A two-armed robot stands on one upright column. This part lies across the column's top and carries an arm at each end.

- Column: 100 mm square slotted profile, with four upright M10 threads, 28 mm deep, on a 50 mm square. The part's middle sits over its centre.
- Arm flanges: one on each end face, 130 mm apart. Each is held by four M10 screws on a 50 mm square that reach 19 mm into this part.
- Both arms' first axes lie 50 mm above the column's top.
- Load at each end: about 70 N m of bending from an arm stretched sideways, or about 150 N m when the second joint's brake stops its fall, and 82 N m of twist at the motor's peak, or 110 N m when the first joint's brake stops a moving arm.
- The column screws can be reached only from above.
- Users hang accessories from it with slot-8 nuts.
- Indoors; 100 a year.

The same 100 mm slotted profile as the column gives the right height, the slots for accessories, and four core holes on the 50 mm square that the arm flanges need. I saw it to 130 mm and tap the cores M10, 28 mm deep, at both ends. 6063-T6, anodised clear, suits an extrusion used indoors.

The column screws are the awkward ones. Screws through the full height would be over 100 mm long and would squeeze the hollow section. So I sink four 17.5 mm counterbores 82 mm from the top, to below the lower cores. That leaves 18 mm under the heads, and an M10 x 35 gets 17 mm of thread in the column. The lower slot runs beneath each head, with 5 mm of metal over its floor.

The counterbores lie 40 mm from the ends, so the end threads stop 3 mm short of them. Their mouths are chamfered 0.3 mm where a hand may meet them.

The part in FreeCAD (millimetres):

```python
"""Beam. Lies across the column; four screws, sunk to the solid under its lower cores, hold it down.

Drawn from the centre of one end face, with its length along Z and its top towards +Y.
"""

import FreeCAD as App
import Part
from FreeCAD import Vector

PROFILE, SLOT_PITCH = 100, 50
SLOT_MOUTH, SLOT_LIP, SLOT_WIDTH, SLOT_DEPTH = 8.2, 4, 20, 13
CORE_HOLE, CORE_BOSS, PROFILE_WALL = 8.5, 22, 3
BEAM_LENGTH = 130
EDGE_BREAK = 0.3
CLEAR = {2: 2.4, 2.5: 2.9, 3: 3.4, 4: 4.5, 6: 6.6, 8: 9, 10: 11}


def hole(d, depth):
    return Part.makeCylinder(d / 2, depth + 1, Vector(0, 0, -depth))


def chamfered(d, depth, size):
    """A flat-bottomed bore with a chamfer at its mouth."""
    bore = Part.makeCylinder(d / 2, depth - size, Vector(0, 0, -depth))
    mouth = Part.makeCone(d / 2, d / 2 + size + 1, size + 1, Vector(0, 0, -size))
    return bore.fuse(mouth)


CORES = [(x * SLOT_PITCH / 2, y * SLOT_PITCH / 2) for x, y in ((1, 1), (-1, 1), (-1, -1), (1, -1))]
HEAD_ROOM = 17.5


def slot_outline():
    """A T-slot, from the profile's face (y = 0) inward."""
    half = [(SLOT_MOUTH / 2, 1), (SLOT_MOUTH / 2, -SLOT_LIP), (SLOT_WIDTH / 2, -SLOT_LIP), (SLOT_WIDTH / 2, -SLOT_LIP - 3.5),
            (SLOT_MOUTH / 2 + 0.5, -SLOT_DEPTH)]
    return half + [(-x, y) for x, y in reversed(half)]


def rounded_bar(width, height, radius, length, x=0, y=0):
    """A bar along Z, centred on (x, y), with its long edges rounded."""
    box = Part.makeBox(width, height, length, Vector(x - width / 2, y - height / 2, 0))
    long_edges = [e for e in box.Edges if abs(e.Vertexes[0].Z - e.Vertexes[1].Z) > length / 2]
    return box.makeFillet(radius, long_edges)


CORE_THREAD, BEAM_SINK = 28, 82


def make_profile(length):
    edge, boss = PROFILE / 2 - PROFILE_WALL, (SLOT_PITCH - CORE_BOSS) / 2
    outline = [Vector(x, y, 0) for x, y in slot_outline()]
    slot = Part.Face(Part.makePolygon(outline + outline[:1])).extrude(Vector(0, 0, length))

    voids = []
    for angle in (0, 90, 180, 270):
        for x in (-SLOT_PITCH / 2, SLOT_PITCH / 2):
            voids.append(slot.translated(Vector(x, PROFILE / 2, 0)).rotated(Vector(0, 0, 0), Vector(0, 0, 1), angle))
    for x, y in ((1, 1), (-1, 1), (-1, -1), (1, -1)):  # corner voids
        voids.append(rounded_bar(9, 9, 2, length, x * (edge - 4.5), y * (edge - 4.5)))
    voids.append(rounded_bar(2 * edge, 2 * boss - 4, 3, length))
    voids.append(rounded_bar(2 * boss - 4, 2 * edge, 3, length))
    voids.append(rounded_bar(2 * boss + 10, 2 * boss + 10, 6, length))
    for x, y in CORES:
        voids.append(Part.makeCylinder(CORE_HOLE / 2, length, Vector(x, y, 0)))
    bar = rounded_bar(PROFILE, PROFILE, 4, length).cut(voids)

    threads = []
    for x, y in CORES:
        thread = hole(10, CORE_THREAD)
        threads.append(thread.translated(Vector(x, y, length)))
        threads.append(thread.rotated(Vector(0, 0, 0), Vector(1, 0, 0), 180).translated(Vector(x, y, 0)))
    return bar.cut(threads).removeSplitter()


BEAM_TOP = App.Placement(Vector(0, PROFILE / 2, BEAM_LENGTH / 2), App.Rotation(Vector(1, 0, 0), -90))

beam = make_profile(BEAM_LENGTH)
for x, y in CORES:
    for tool in (hole(CLEAR[10], PROFILE + 1), chamfered(HEAD_ROOM, BEAM_SINK, EDGE_BREAK)):
        beam = beam.cut(tool.translated(Vector(x, y, 0)).transformed(BEAM_TOP.toMatrix()))

result = beam.removeSplitter()
Part.show(result)
```
